We need the centre body of a spraying drone, 10,000 a year. It joins four arms, houses electronics and hangs the tank. Datum: middle of its lower rim, y to the tail, z up, in mm.

- Arm faces: centred at x ±153, y ±72, z 44, pointing 50° off the x axis, rising 1°; four M5 on 69.6 x 67.6. Each arm lifts 440 N, 885 out.
- A 1.5 plate closes the rim and can take tension.
- Tank latches: M4 at x ±190, y 0, z 28.5 and 59.5; 530 N each.
- Radar: y -325, z 48, four M4 on 100 x 44.
- Battery holder: y 245, M5 at x ±25 and ±88, z 18 and 72.
- Battery sockets: x ±72, y 212, z 88.
- Handles: M6 at x ±122, y ±70, z 88.
- Arm cables: an M25 x 1.5 gland in each arm face, 8 above its centre; in the front two also a 6 mm hole for the antenna lead, 31 above.
- Tank's power socket: M16, through the wall at x 112, y 160, z 36.
- Two busbars hang inside from M4 at x 20, y 54, z 91 and x -20, y 80, z 67.
- Nose loop: M4 from below, through the plate, at x ±104.3, y -130.
- Accessories: M5 in both sides of the nose at y -154, z 33 and y -211, z 26.

Covers sit on top over computer and radio; a 120 x 90 board hangs in the nose. Hosed daily.

Each arm brings 440 × 0.885 = 389 N m to its face, and the closing plate can take the tension below. So the body is a tub, open downwards, which also lets it leave a die in one piece. At 10,000 a year that die pays: A380, with 1° of draft on the walls.

Walls are 2.2 mm, and 5 mm at the arm faces, latch sides and tail, where bolts pull. The roof stands at 88 mm and rises to a deck at 104 mm for the covers. That step would weaken the path between opposite arms, so two struts, 20 mm deep, cross under the deck at y ±112.

Eight 5 mm dowel holes, two beside each arm, pass the pull into the plate; they are reamed through both pieces together. Ribs tie the rim's screw and dowel holes to the nearest wall. Low bosses on the rim and deck set how far the seals are squeezed. Threads are cut after casting.

CAD program (CadQuery, mm):

```python
"""Frame. A die-cast tub with a raised deck for the covers; the belly plate shuts it and is the tie between the arms."""

import math
import cadquery as cq

SIDES = (-1, 1)
DRAFT = 1
PITCH = {3: 0.5, 4: 0.7, 5: 0.8, 6: 1, 8: 1.25, 10: 1, 14: 1.5, 16: 1.5, 25: 1.5, 36: 1.5, 115: 4}
CLEAR = {3: 3.4, 4: 4.5, 5: 5.5, 6: 6.6, 8: 9}


def sin(a): return math.sin(math.radians(a))


def cos(a): return math.cos(math.radians(a))


def tan(a): return math.tan(math.radians(a))


def both(points): return [(s * x, *rest) for x, *rest in points for s in SIDES]


FRAME_H = 88
FRAME_WALL = 2.2
FACET_WALL = 5
FRAME_CORNER = 6
FRAME_SIDE, SPINE_SIDE, NOSE_SIDE, NOSE_Y, TAIL_Y = 190, 112, 82, -325, 245
DECK_Z = 104
STRUT_Y, STRUT_H, SPRUE_PAD = 112, 20, (0, -57)
DECK = [(73, -319), (89, -130), (89, 178)]
BELLY_GAP = 1
COVER_SEAT = 1.7
BELLY_SCREWS = both([(77.5, -320), (92.7, -211), (107.5, 130), (107, 240), *((x, s * y) for x, y in ((185.5, 22), (168.4, 53.8), (114, 99.5)) for s in SIDES)])
DOWELS = both([(x, s * y) for x, y in ((132.4, 84), (183.5, 37.7)) for s in SIDES])
DOWEL_D = 5
DOWEL_GRIP = 9
FLANK_SCREWS = [(-154, 33), (-211, 26)]
LOOP_X = 104.3
LOOP_SCREWS = both([(LOOP_X, -130)])
COVER_SCREWS, HOOD_SCREWS = both([(52, -270), (66, -40)]), both([(66, 22), (66, 140)])
HANDLE_X = 122
HANDLE_FOOT = 70
COMPUTER_Y = -100
COMPUTER_BOARD_Y = -82
COMPUTER_SCREWS = both([(47, -40 + COMPUTER_Y), (47, 30 + COMPUTER_Y)])
COMPUTER_POSTS = both([(31, -33 + COMPUTER_BOARD_Y), (31, 33 + COMPUTER_BOARD_Y)])
HUB_Y = -215
HUB_Z = 92
HUB_POSTS = both([(55, -40 + HUB_Y), (55, 40 + HUB_Y)])
RADIO_Y = 100
RADIO_SCREWS, DECK_PASSES = both([(38, RADIO_Y)]), (-144, 20)
RADAR_Z = 48
RADAR_SCREWS = both([(50, -22), (50, 22)])
PACK_X = 72
HOLDER_SCREWS = both([(25, -26), (25, 28), (88, -26), (88, 28)])
OUTLET_Y = 212
OUTLET_EARS = 29
STUD_STEP = 13
DATA_X = 15
BUS_X = 20
BUS_Z = (66, 42)
BUS_POST = -145
INSULATOR_H = 25
AZIMUTH = 50
ROOT = (153, 72, 44)
SOCKET_BOLTS = both([(34.8, -33.8), (34.8, 33.8)])
GLAND_Z = 8
COAX_Z = 31
TOGGLE_Z = 15.5
TOGGLE_SCREWS = [(0, 13), (0, 44)]


def XY(z=0): return cq.Plane((0, 0, z), (1, 0, 0), (0, 0, 1))


def under(z=0):
    """A plane that faces down; its y runs backwards."""
    return cq.Plane((0, 0, z), (1, 0, 0), (0, 0, -1))


def flip(spots): return [(x, -y) for x, y in spots]


def mirrored(half): return [*half, *((-x, *rest) for x, *rest in half[::-1])]


def outline(points, r):
    """A face through corners (x, y), all rounded."""
    wire = cq.Wire.makePolygon([cq.Vector(*p) for p in points], close=True)
    return cq.Sketch().face(wire).vertices().fillet(r)


def inset(points, walls):
    """The corners of an anticlockwise outline, each side moved in by its wall."""
    walls, moved = walls if isinstance(walls, list) else [walls] * len(points), []
    for k, (x, y) in enumerate(points):
        a = (cq.Vector(x, y) - cq.Vector(*points[k - 1])).normalized()
        b = (cq.Vector(*points[(k + 1) % len(points)]) - cq.Vector(x, y)).normalized()
        step = (b * walls[k - 1] - a * walls[k]) * (1 / a.cross(b).z)
        moved.append((x + step.x, y + step.y))
    return moved


def hanging(faces, z, height, draft):
    """The faces drawn down from z, narrowing by their draft."""
    return cq.Workplane("XY").placeSketch(*faces).extrude(height, taper=draft).mirror("XY").translate((0, 0, z))


def bosses(z, spots, d, height, draft=0):
    tip = d / 2 - abs(height) * tan(draft)
    peg = cq.Solid.makeCone(d / 2, tip, abs(height), cq.Vector(0, 0, 0), cq.Vector(0, 0, math.copysign(1, height)))
    return cq.Workplane(XY(z)).pushPoints(spots).eachpoint(lambda spot: peg.moved(spot), True)


def bored(plane, spots, d, depth, tap=0, tap_depth=0):
    """Drills at the spots of a plane; they go in along its -z."""
    mouth = [(tap / 2, 0.5), (tap / 2, -tap_depth), (d / 2, -tap_depth)] if tap else [(d / 2, 0.5)]
    profile = [(0, 0.5), *mouth, (d / 2, -depth), (0, -depth - 0.3 * d)]
    drill = cq.Workplane("XZ").polyline(profile).close().revolve(360, (0, 0), (0, 1)).val()
    return cq.Workplane(plane).pushPoints(spots).eachpoint(lambda spot: drill.moved(spot), True)


def tapped(plane, spots, m, depth):
    return bored(plane, spots, round(m - PITCH[m], 2), depth + 2 * PITCH[m], m, depth)


def wall(x, y, z, heading):
    """A plane on the frame's drafted wall: z points out, y up."""
    return cq.Plane((x, y, z), (-sin(heading), cos(heading), 0), (cos(DRAFT) * cos(heading), cos(DRAFT) * sin(heading), sin(DRAFT)))


def wall_at(x, y, heading, z):
    """A place on the frame's drafted wall above the rim point x, y."""
    back = z * tan(DRAFT)
    return wall(x - back * cos(heading), y - back * sin(heading), z, heading)


CORNERS = [(-1, -1), (1, -1), (-1, 1), (1, 1)]
HEADINGS = [sy * (AZIMUTH if sx > 0 else 180 - AZIMUTH) for sx, sy in CORNERS]
FACETS = [wall(sx * ROOT[0], sy * ROOT[1], ROOT[2], a) for (sx, sy), a in zip(CORNERS, HEADINGS)]
NOSE_WALL, TAIL_WALL = wall_at(0, NOSE_Y, -90, RADAR_Z), wall_at(0, TAIL_Y, 90, FRAME_H / 2)
SIDE_WALLS = [wall_at(s * FRAME_SIDE, 0, 90 - 90 * s, TOGGLE_Z) for s in SIDES]
PAYLOAD_WALL = wall_at(SPINE_SIDE, 160, 0, 36)
BUS_POSTS = [(-s * BUS_X, OUTLET_Y + s * STUD_STEP + BUS_POST, z + INSULATOR_H) for s, z in zip(SIDES, BUS_Z)]


def frame_plan():
    """The rim: a nose, four facets for the arm sockets, two latch sides and a tail."""
    out = ROOT[2] * tan(DRAFT)
    facet = lambda x: ROOT[1] + out / sin(AZIMUTH) - (x - ROOT[0]) / tan(AZIMUTH)
    return mirrored([(NOSE_SIDE, NOSE_Y), (SPINE_SIDE, -facet(SPINE_SIDE)), (FRAME_SIDE, -facet(FRAME_SIDE)),
                     (FRAME_SIDE, facet(FRAME_SIDE)), (SPINE_SIDE, facet(SPINE_SIDE)), (SPINE_SIDE, TAIL_Y)])


def flank_at(side, y, z):
    (x0, y0), (x1, y1) = frame_plan()[:2]
    slope = (x1 - x0) / (y1 - y0)
    return wall_at(side * (x0 + slope * (y - y0)), y, 90 - side * (90 + math.degrees(math.atan(slope))), z)


FLANKS = [flank_at(s, y, z) for y, z in FLANK_SCREWS for s in SIDES]  # accessory mounts, each shut by its screw
HANDLE_SCREWS = both([(HANDLE_X, s * HANDLE_FOOT) for s in SIDES])
OUTLET_SCREWS = [(s * PACK_X + e * OUTLET_EARS, OUTLET_Y) for s in SIDES for e in SIDES]
DECK_SCREWS = COVER_SCREWS + HOOD_SCREWS + COMPUTER_SCREWS + RADIO_SCREWS
FRAME_HOLES = [
    tapped(under(-BELLY_GAP), flip(BELLY_SCREWS + LOOP_SCREWS), 4, 10),
    bored(under(), flip(DOWELS), DOWEL_D - 0.02, DOWEL_GRIP + 2),
    *(tapped(flank, [(0, 0)], 5, 7.3) for flank in FLANKS),
    bored(XY(FRAME_H), [(s * PACK_X + DATA_X, OUTLET_Y) for s in SIDES], 7, 4),
    tapped(XY(DECK_Z + COVER_SEAT), COVER_SCREWS + HOOD_SCREWS, 4, 12),
    tapped(XY(DECK_Z), COMPUTER_SCREWS + RADIO_SCREWS, 4, 12),
    tapped(XY(FRAME_H), HANDLE_SCREWS, 6, 12),
    tapped(XY(FRAME_H), OUTLET_SCREWS, 4, 10),
    tapped(XY(DECK_Z), COMPUTER_POSTS, 3, 10),
    tapped(under(HUB_Z), flip(HUB_POSTS), 3, 7.5),
    *(tapped(under(z), flip([(x, y)]), 4, 8.5) for x, y, z in BUS_POSTS),
    bored(XY(DECK_Z), [(0, y) for y in DECK_PASSES], 12, 4),
    bored(XY(FRAME_H), [(s * PACK_X, OUTLET_Y + e * STUD_STEP) for s in SIDES for e in SIDES], 17, 4),
    *(bored(facet, SOCKET_BOLTS, 5.3, 6) for facet in FACETS),
    *(tapped(facet, [(0, GLAND_Z)], 25, 8) for facet in FACETS),
    *(bored(facet, [(0, COAX_Z)], 6, 6) for facet in FACETS[:2]),
    bored(NOSE_WALL, RADAR_SCREWS, CLEAR[4], 4),
    bored(NOSE_WALL, [(0, 0)], 14, 4),
    tapped(TAIL_WALL, HOLDER_SCREWS, 5, 7),
    *(bored(side, TOGGLE_SCREWS, CLEAR[4], 6) for side in SIDE_WALLS),
    bored(PAYLOAD_WALL, [(0, 0)], 16.25, 4)]


def frame_room():
    walls = [FRAME_WALL, FACET_WALL, FACET_WALL, FACET_WALL, FRAME_WALL]
    tub = outline(inset(frame_plan(), walls + [FACET_WALL] + walls + [FRAME_WALL]), 4)
    loft = outline(inset(mirrored(DECK), FRAME_WALL), 10)
    upper = (
        cq.Workplane(XY(FRAME_H - FRAME_WALL))
        .placeSketch(loft).extrude(DECK_Z - FRAME_H, taper=3)
        .faces(">Z").edges().fillet(1)
    )
    return (
        cq.Workplane("XY")
        .placeSketch(tub).extrude(FRAME_H - FRAME_WALL, taper=DRAFT)
        .faces(">Z").edges().fillet(1.5)
        .union(upper)
    )


def screw_rib(x, y):
    """A rib from a screw to the nearest wall: a side, a facet or a corner."""
    if abs(y) > 235:
        corner = cq.Location((x + math.copysign(4, x), y + math.copysign(4, y), 0))
        return cq.Sketch().rect(17.4, 17.4).vertices().fillet(4.6).moved(corner)
    heading = HEADINGS[(x > 0) + 2 * (y > 0)] if 40 < abs(y) < 110 else 180 * (x < 0)
    place = cq.Location((x + 4 * cos(heading), y + 4 * sin(heading), 0), (0, 0, 1), heading)
    return cq.Sketch().rect(17.4, 9.4).vertices().fillet(4.6).moved(place)


machined = True

roof, deck = FRAME_H - FRAME_WALL, DECK_Z - FRAME_WALL
raised = cq.Workplane(XY(FRAME_H)).placeSketch(outline(mirrored(DECK), 12)).extrude(DECK_Z - FRAME_H, taper=3)
skin = (
    cq.Workplane("XY")
    .placeSketch(outline(frame_plan(), FRAME_CORNER)).extrude(FRAME_H, taper=DRAFT)
    .faces(">Z").edges().fillet(1.5)
    .union(raised)
)

screw_ribs = [screw_rib(x, y) for x, y in BELLY_SCREWS + LOOP_SCREWS + DOWELS]
flank_spots = [flank.toWorldCoords((0, 0, -8.5)) for flank in FLANKS]
flank_ribs = [screw_rib(p.x, p.y) for p in flank_spots]
struts = cq.Sketch().push([(0, s * STRUT_Y) for s in SIDES]).rect(2 * SPINE_SIDE + 8, 4.2)

frame = (
    skin.cut(frame_room())
    .union(hanging(screw_ribs, roof + 1, roof + 1, 0.6))
    .union(hanging(flank_ribs, roof + 1, roof - 18, 0.8))
    .union(hanging([struts], deck, STRUT_H, 1.5))  # struts carry the arms' thrust across the raised deck
    .intersect(skin)
    .union(bosses(deck, DECK_SCREWS + COMPUTER_POSTS, 9, -6, 4))
    .union(bosses(DECK_Z, COVER_SCREWS + HOOD_SCREWS, 10, COVER_SEAT, 5))  # the covers stop on these and squeeze the foam by a third
    .union(bosses(0, BELLY_SCREWS + LOOP_SCREWS, 6.8, -BELLY_GAP, 5))  # and the belly plate on these
    .union(bosses(DECK_Z, [SPRUE_PAD], 24, COVER_SEAT, 5))
    .union(bosses(roof, HANDLE_SCREWS, 12, -7, 4))
    .union(bosses(roof, OUTLET_SCREWS, 9, -6, 4))
    .union(bosses(deck, HUB_POSTS, 7.5, HUB_Z - deck, 3))
)
for x, y, z in BUS_POSTS:
    frame = frame.union(bosses(z, [(x, y)], 8, deck - z, -0.6))
if machined:
    for holes in FRAME_HOLES:
        frame = frame.cut(holes)

result = frame
```
